A silver glitter band decorates the front of a jewellery tray in a bedside cabinet, 6,000 a year. It covers a flat board 516 mm long and 72 mm high, whose ends are 2 mm from a fixed border, and it must stay behind the neighbouring drawer fronts, which stand 3 mm proud of the board. An elastic transfer tape holds it to the board and lets it grow and shrink. Two M4 handle screws pass through it 48 mm either side of the middle, 37 mm above the lower edge, and the handle clamps on its face; it is touched daily, wiped clean, and sees room temperatures that vary by about 20 °C.

Loose glitter on paint would rub off, so the glitter is cast into the material: acrylic sheet that wipes clean. At 2 mm thick it stays 1 mm behind the drawer fronts, and their edges take the knocks.

It covers the board exactly, 516 × 72 mm. Acrylic grows about 516 × 0.00007 × 20 = 0.7 mm over the temperature range, under 0.4 mm at each end, so it can't reach the border.

The two handle holes are 4.5 mm for M4 screws, and that clearance takes up the small movement 48 mm from the middle. The shape has through cuts only, so a laser cuts outline and holes in one pass and needs no tooling.

The part in FreeCAD (millimetres):

```python
"""Facing."""

import FreeCAD as App
import Part
from FreeCAD import Vector

WIDTH = 660
FRAME_W = 70
REVEAL = 2
BAND_H = 72
FACING_T = 2
FRONT_W = WIDTH - 2 * (FRAME_W + REVEAL)
PULL_RISE = 10
PULL_CENTRES = 96
BOSS_DROP = 9
M4_CLEAR = 4.5
PULL_Z = BAND_H / 2 + PULL_RISE
PULL_SCREWS = [(x, PULL_Z - BOSS_DROP) for x in (-PULL_CENTRES / 2, PULL_CENTRES / 2)]

facing = Part.makeBox(FRONT_W, FACING_T, BAND_H, Vector(-FRONT_W / 2, -FACING_T, 0))
for x, z in PULL_SCREWS:
    hole = Part.makeCylinder(
        M4_CLEAR / 2, FACING_T + 2, Vector(x, 1, z), Vector(0, -1, 0)
    )
    facing = facing.cut(hole)

result = facing
Part.show(result)
```
